A steering rod passes from the sea, at up to 1.0 MPa, into a dry hull. This part guides it and houses its seals; 20 are needed a year. Datum: the bulkhead's dry face.
- Bulkhead: hole threaded M10 x 1, 9 mm deep, with its floor at 10.5 mm and a 4.3 mm rod hole beyond. A counterbore at the face, 13.8 x 1.15 mm, takes a 10 x 1.5 mm O-ring.
- Rod: stainless, ground to 3.96 mm, moving about 11 mm in all.
- Rod seals: two 4 x 1.5 mm O-rings with a spacer between, 6.2 mm across and 1.5 mm long.
- A wider piece on the rod comes within 12.7 mm of the dry face.
- Peak side load: 62 N on the rod, 27.7 mm out on the wet side.
- It is fitted over the rod from the dry side, and the seals must be replaceable.

O-rings are awkward to push into internal grooves of a 4 mm bore. So the seal room is open at the inner end, 6.4 mm across, and the rings and spacer slide in. The floor of the bulkhead's hole then shuts it. The radial gap to the rod is 1.22 mm, which squeezes the 1.5 mm cord by 19%.

The rest of the length is a 4.05 mm guide, 15 mm long. The side load presses its wet end with 62 x (22.7 + 15) / 15 = 156 N, about 8 MPa if spread over 5 mm. Acetal bears that at peak, slides on stainless without grease and cannot corrode against the aluminium.

The sea pushes the gland toward the dry side with at most 150 N over the counterbore, a few megapascals in the thread. The head, 16 mm across, covers the face O-ring. It is 10 mm long, short of the moving piece, with flats for a 14 mm spanner.

The model, in build123d:

```python
"""Rod gland. M10 x 1; guides the push rod. Two O-rings and their spacer slide into its open end, which the floor of the bulkhead's hole then shuts."""

from build123d import *

SMALL_GROOVE_DEPTH = 1.15
SMALL_GROOVE_W = 2
PUSH_D = 4
GLAND_D = 10
GLAND_L = 10.3
GLAND_THREAD_L = 7.3
GLAND_HEAD_D = 16
GLAND_HEAD_L = 10
GLAND_AF = 14
GLAND_HOLE_L = 10.5
GLAND_SPACER_L = 1.5
GLAND_ROOM_Y = 2 * SMALL_GROOVE_W + GLAND_SPACER_L - GLAND_HOLE_L


def half_section(points):
    with BuildSketch() as sketch:
        with BuildLine():
            Polyline(*points, close=True)
        make_face()
    return sketch.sketch


def groove(y, width, r0, r1):
    return half_section([(r0, y - width / 2), (r1, y - width / 2), (r1, y + width / 2), (r0, y + width / 2)])


GLAND_CORE_R, GLAND_BORE_R = GLAND_D / 2 - 0.7, PUSH_D / 2 + 0.025
GLAND_OUTSIDE = [(GLAND_CORE_R, -GLAND_L), (GLAND_CORE_R, -GLAND_THREAD_L - 0.7), (GLAND_D / 2, -GLAND_THREAD_L), (GLAND_D / 2, 0), (GLAND_HEAD_D / 2, 0),
                 (GLAND_HEAD_D / 2, GLAND_HEAD_L - 0.5), (GLAND_HEAD_D / 2 - 0.5, GLAND_HEAD_L)]
GLAND_RELIEF = (-2.2, 2, GLAND_CORE_R)  # middle, width, radius
GLAND_GROOVE_R, GLAND_FLAT_L = PUSH_D / 2 + SMALL_GROOVE_DEPTH + 0.05, 5
GLAND_ROOM = [(GLAND_GROOVE_R + 0.35, -GLAND_L), (GLAND_GROOVE_R, 0.7 - GLAND_L), (GLAND_GROOVE_R, GLAND_ROOM_Y), (GLAND_BORE_R, GLAND_ROOM_Y)]

with BuildPart() as part:
    revolve(half_section([*GLAND_ROOM[::-1], *GLAND_OUTSIDE, (GLAND_BORE_R, GLAND_HEAD_L)]), Axis.Y)
    revolve(groove(*GLAND_RELIEF, GLAND_D), Axis.Y, mode=Mode.SUBTRACT)
    with Locations(*[(s * (GLAND_AF / 2 + 1), GLAND_HEAD_L, 0) for s in (-1, 1)]):
        Box(2, 2 * GLAND_FLAT_L, GLAND_HEAD_D, mode=Mode.SUBTRACT)

result = part.part
```
